Under each motor of a hexacopter, a round housing with a 65 mm bore holds the speed controller, and this part closes it from below. Measured up from the housing's lower edge, the board's underside lies at 10.4 mm; the board is 1.6 mm thick, and above it the housing has pilot holes for two 2.2 mm tapping screws, 27 mm to each side of the centre. A lamp lens 12 mm wide stands at the rim, a quarter turn from the screws, its inner edge 30.4 mm from the centre, and must stay free. The electronics need cooling air, the only loads are wind and handling, and nothing may stick out below the housing. We build 60 aircraft a year with six motors each, some in a second colour.

Two screws are available, and both board and cover need holding, so one pair does both jobs. Two posts, 7.4 mm across, rise from the cover to the board's underside. Each screw passes through post and board into the housing and clamps them together. Its head sits deep in the post, on 2 mm of material, so a 9.5 mm screw is long enough. The 2.6 mm screw holes run right through to the posts' tops, 10.4 mm above the housing's lower edge; holes only 10 mm deep would leave a skin of 0.4 mm in the screws' way.

The floor is 1.2 mm thick, which is ample for wind and fingers. A thicker rim with a short upstanding lip stiffens it and fits the bore with 0.3 mm to spare all round. The whole part stays inside the housing's lower edge.

Seven slots, 2.6 mm wide, let air reach the board and keep fingers out. A 12.6 mm notch clears the lens.

I sinter it from PA12: 360 a year in two colours do not repay a mould, and dye gives the colours.

The part in CadQuery (millimetres):

```python
"""Mount cover. z = 0 lies 10 above the housing's lower edge, and the lens stands at +x."""

import math
import cadquery as cq

MOUNT_D = 70
MOUNT_HALF = 10
MOUNT_WALL = 2.5
LENS_W = 12
ESC_T = 1.6
ESC_Z = 2
ESC_SCREWS = [(0, -27), (0, 27)]
FREE = {2.2: 2.6, 2.5: 2.9, 3: 3.4, 4: 4.5, 5: 5.5}

COVER_POST_TOP = ESC_Z - ESC_T

floor, rim = 1 - MOUNT_HALF, MOUNT_D / 2 - MOUNT_WALL - 0.3


def posts(d, low, high):
    """Cylinders at the ESC screws, from z = low to high."""
    return cq.Workplane("XY", origin=(0, 0, low)).pushPoints(ESC_SCREWS).circle(d / 2).extrude(high - low)


part = (
    cq.Workplane("XZ")
    .polyline([
        (0, floor), (rim - 6, floor), (rim - 5, floor - 0.9), (rim, floor - 0.9),
        (rim, floor + 2.4), (rim - 1.5, floor + 2.4), (rim - 1.5, floor + 1.2), (0, floor + 1.2),
    ])
    .close()
    .revolve(360, (0, 0, 0), (0, 1, 0))
    .union(posts(7.4, floor + 1, COVER_POST_TOP))
    .cut(posts(4.8, -MOUNT_HALF, COVER_POST_TOP - 2))
    .cut(posts(FREE[2.2], -MOUNT_HALF, COVER_POST_TOP))
)

for y in range(-18, 19, 6):  # cooling slots
    reach = math.sqrt(23 ** 2 - y ** 2) // 1
    slot = (
        cq.Workplane("XY", origin=(0, y, -MOUNT_HALF))
        .box(2 * reach, 2.6, floor + 3 + MOUNT_HALF, centered=(True, True, False))
        .edges("|Z")
        .fillet(1.2)
    )
    part = part.cut(slot)

lens_gap = cq.Workplane("XY", origin=(MOUNT_D / 2 - 5.3, 0, -MOUNT_HALF)).box(
    MOUNT_D / 2 + 5.3, LENS_W + 0.6, MOUNT_HALF, centered=(False, True, False)
)
part = part.cut(lens_gap)

result = part
```
